This piece closes the lower front of a slope mower's welded chassis. Positions count from the ground midway between the axles, x forward and z up, in mm.

1. It spans the side plates, whose inner faces are 660 apart.
2. It takes over from the chassis floor, which slopes down to x = 575, z = 185.
3. The hood's front edge fixes to it on an upright face at x = 1018, with four M8 screws at z = 589, 160 and 255 either side of the middle.
4. An oil tank behind it has its lower front edge at x = 923, z = 389.
5. The front tyres are 540 in diameter, centred at x = 660, z = 270. The machine must drive from flat ground onto a 45 degree bank without the nose touching.
6. The anchor of a 3000 N actuator stands on it, on the centre line from x = 635 to 750.
7. It offers four M8 fixings for a front guard, and holds no water.
8. 40 a year.

One folded sheet can be floor, bow and hood rail together, so I laser-cut it from 4 mm S355 and bend it three times. A flat pan at z = 180 carries the actuator's anchor as far as x = 765. From there the sheet climbs at 50 degrees to a tip at x = 1065, z = 540, passing the oil tank's lower edge by about 8 mm. A line under the tyre and that tip rises at 67 degrees, well over the 45 asked.

At the tip the sheet turns back to x = 1018, then straight up to z = 602. That upstand is the hood's face, with four 9 mm holes, and the two bends below it stiffen the front edge. Four more 9 mm holes in the slope wait for the guard. Two 20 mm holes drain the pan.

The model, in CadQuery:

```python
"""Nose."""

import math
import cadquery as cq

SIDES = (-1, 1)  # right, left
SHEET = 4
PLATE = 5
CLEAR = {3: 3.2, 5: 5.5, 6: 6.6, 8: 9, 10: 11, 12: 13.5}
SIDE = 335
INNER = SIDE - PLATE
PAN_Z = 180
NOSE_FOOT, NOSE_TIP, NOSE_TOP = (765, PAN_Z), (1065, 540), (1018, 568)
NOSE_BOLTS = ((285, 290), (418, 250))
BROW_Y = 295
HOOD_BOLTS, HOOD_BOLT_Z = (-255, -160, 160, 255), 589
UPSTAND_Z = 602
BEND = 1.5 * SHEET  # radius inside a bend


def paired(points):
    """Each (x, y) on the right and on the left."""
    return [(x, s * y) for s in SIDES for x, y in points]


def inside(a, p, b):
    """The corner on the inner face of the sheet, behind the outer corner p between a and b."""
    n1 = cq.Vector(a[1] - p[1], p[0] - a[0]).normalized()
    n2 = cq.Vector(p[1] - b[1], b[0] - p[0]).normalized()
    shift = (n1 + n2) * (SHEET / (1 + n1.dot(n2)))
    return (p[0] + shift.x, p[1] + shift.y)


def bend(body, corners, radius):
    """Round the edges that run across the sheet at the (x, z) corners."""
    places = [cq.Vector(x, 0, z) for x, z in corners]
    return (
        body.edges("|Y")
        .filter(lambda e: any((e.Center() - p).Length < 0.01 for p in places))
        .fillet(radius)
    )


def make_nose():
    outer = [(565, PAN_Z), NOSE_FOOT, NOSE_TIP, NOSE_TOP, (NOSE_TOP[0], UPSTAND_Z)]
    foot, tip, top = [inside(*outer[k - 1:k + 2]) for k in (1, 2, 3)]
    inner = [(565, PAN_Z + SHEET), foot, tip, top, (NOSE_TOP[0] - SHEET, UPSTAND_Z)]

    # folded sheet over the whole width
    nose = cq.Workplane("XZ").polyline(outer + inner[::-1]).close().extrude(INNER, both=True)
    nose = bend(nose, [foot, tip, NOSE_TOP], BEND)
    nose = bend(nose, [NOSE_FOOT, NOSE_TIP, top], BEND + SHEET)

    # the upstand narrows from its bend to the top
    angle = math.atan2(NOSE_TIP[0] - NOSE_TOP[0], NOSE_TOP[1] - NOSE_TIP[1])
    bend_z = NOSE_TOP[1] + BEND * math.tan(angle / 2)
    for s in SIDES:
        nose = nose.cut(
            cq.Workplane("YZ", origin=(NOSE_TOP[0] - 15, 0, 0))
            .polyline([
                (s * INNER, bend_z),
                (s * (BROW_Y - 15), UPSTAND_Z),
                (s * (BROW_Y - 15), UPSTAND_Z + 10),
                (s * (INNER + 10), UPSTAND_Z + 10),
                (s * (INNER + 10), bend_z),
            ])
            .close()
            .extrude(30)
        )
    nose = nose.edges("(|X and >Z) or (|Z and <X)").fillet(1)

    hood_holes = (
        cq.Workplane("YZ", origin=(NOSE_TOP[0], 0, 0))
        .pushPoints([(y, HOOD_BOLT_Z) for y in HOOD_BOLTS])
        .circle(CLEAR[8] / 2)
        .extrude(6, both=True)
    )
    run, rise = NOSE_TIP[0] - NOSE_FOOT[0], NOSE_TIP[1] - NOSE_FOOT[1]
    slope = cq.Plane(origin=(NOSE_FOOT[0], 0, NOSE_FOOT[1]), xDir=(run, 0, rise), normal=(rise, 0, -run))
    nose_holes = (
        cq.Workplane(slope)
        .pushPoints(paired(NOSE_BOLTS))
        .circle(CLEAR[8] / 2)
        .extrude(12, both=True)
    )
    drains = (
        cq.Workplane("XY", origin=(0, 0, PAN_Z))
        .pushPoints(paired([(620, 60)]))
        .circle(20 / 2)
        .extrude(12, both=True)
    )
    return nose.cut(hood_holes).cut(nose_holes).cut(drains)


result = make_nose()
```
